- Permanently closes the dry electronics tub inside a flooded toy whale, and carries what has to reach the whale's back.
- Datum: whale's nose x = 0, keel z = 0, mm. Waterline about z = 48.
- Tub: ABS, rim at z = 50, x = 68.2 to 148, y = ±17.2, corner radius 7, wall 1.3. An energy director 0.6 mm wide and 0.4 mm high runs round the middle of its rim and melts in the weld; z = 50 is the rim as welded.
- Spray nozzle at (65, 0), outside the tub: seat z = 57.9, 5.94 mm pilot, and a 5 mm hose passing up to it.
- Lamp lens at (102, 0): seat z = 57, 5.4 mm spigot 2 mm deep; the lamp's leads enter the tub below it.
- Antenna wire, 0.6 mm, stands at (125, -7.5) with its tip at z = 58 and must stay dry.
- Whale's back above: underside about z = 61.5.
- 200,000 a year.

The joint is permanent and has to be tight all round, so I weld it ultrasonically. That makes the lid ABS like the tub, with a flat 1.3 mm plate on the rim. A lip 2 mm deep, set 0.1 mm inside the wall, centres it under the horn.

Three hollow towers do the reaching. The nozzle's turret is 8.4 mm across with a 6 mm bore, and stands on an ear with its bore ahead of the weld, so the hose stays on the wet side and never enters the tub. Its rear wall stands over some 4 mm of the weld, so the horn needs a pocket there and must press on the plate close by on both sides. The lens turret has a 5.46 mm bore, a glue fit, and opens into the tub for the lamp's leads. The antenna's mast has a 2.2 mm bore and a closed top at z = 59.8. It needs no seal, clears the back and keeps the wire's tip 10 mm above the water.

All three bores open downward, so plain core pins form them and the mould needs no slides.

CAD program (build123d, mm):

```python
"""Tub lid."""

import math
from build123d import *

THIN = 1.3  # the tub's wall and the lid's plate
DRAFT = 1.0
BLOWHOLE_X, LIGHT_X = 65, 102
TUB_X = (68.2, 148)
TUB_HALF = 17.2
TUB_R = 7
RIM_Z = 50
LID_LIP = 2
NOZZLE_SEAT_Z = 57.9
TURRET_BORE, TURRET_WALL = 6, 1.2  # the lid's turret carries the nozzle, and lets the hose through
LENS_D = 5.4
LENS_SEAT_Z = 57
MAST_AT, MAST_BORE, MAST_TOP = (125, -7.5), 2.2, 59.8  # the lid's hollow mast carries the antenna's tip above the water


def rise(run, degrees=DRAFT):
    return run * math.tan(math.radians(degrees))


def post(x, y, tip, root, d, draft=DRAFT):
    """A boss or cored hole along z: d across at its tip, wider by the draft at its root."""
    plane = Plane((x, y, tip), z_dir=(0, 0, root - tip))
    wide = d / 2 + rise(abs(root - tip), draft)
    return Solid.make_cone(d / 2, wide, abs(root - tip), plane) if draft else Solid.make_cylinder(d / 2, abs(root - tip), plane)


def slab(xs, ys, r, root, tip, draft=DRAFT):
    """A rib, wall or pocket along z, of these sizes at its root and drafted toward its tip."""
    with BuildPart() as part:
        with BuildSketch(Plane.XY.offset(root)):
            with Locations((sum(xs) / 2, sum(ys) / 2)):
                if r:
                    RectangleRounded(xs[1] - xs[0], ys[1] - ys[0], r)
                else:
                    Rectangle(xs[1] - xs[0], ys[1] - ys[0])
        extrude(amount=tip - root, taper=draft)
    return part.part


def around(middle, size):
    return middle - size / 2, middle + size / 2


def tub_body(inset, root, tip, draft=DRAFT):
    """The tub's outline, taken in by inset."""
    return slab((TUB_X[0] + inset, TUB_X[1] - inset), (inset - TUB_HALF, TUB_HALF - inset), TUB_R - inset, root, tip, draft)


top, turret = RIM_Z + THIN, TURRET_BORE + 2 * TURRET_WALL
with BuildPart() as lid:
    add(tub_body(0, RIM_Z, top))
    add(tub_body(THIN + 0.1, RIM_Z, RIM_Z - LID_LIP, 3))
    add(tub_body(THIN + 1.1, RIM_Z - LID_LIP, RIM_Z), mode=Mode.SUBTRACT)
    add(post(LIGHT_X, 0, LENS_SEAT_Z, RIM_Z, LENS_D + 2.6))
    add(post(*MAST_AT, MAST_TOP, RIM_Z, MAST_BORE + 2.2))
    # The nozzle's turret stands on an ear, with its bore ahead of the weld
    add(slab((BLOWHOLE_X - turret / 2 - 0.6, TUB_X[0] + TUB_R), around(0, turret + 1.2), turret / 2 + 0.5, RIM_Z, top))
    add(post(BLOWHOLE_X, 0, NOZZLE_SEAT_Z, RIM_Z, turret))
    add(post(BLOWHOLE_X, 0, NOZZLE_SEAT_Z, RIM_Z, TURRET_BORE, 0.6), mode=Mode.SUBTRACT)
    add(post(*MAST_AT, MAST_TOP - 1.1, RIM_Z, MAST_BORE), mode=Mode.SUBTRACT)
    add(post(LIGHT_X, 0, LENS_SEAT_Z, RIM_Z, LENS_D + 0.06, 0.6), mode=Mode.SUBTRACT)

result = lid.part
```
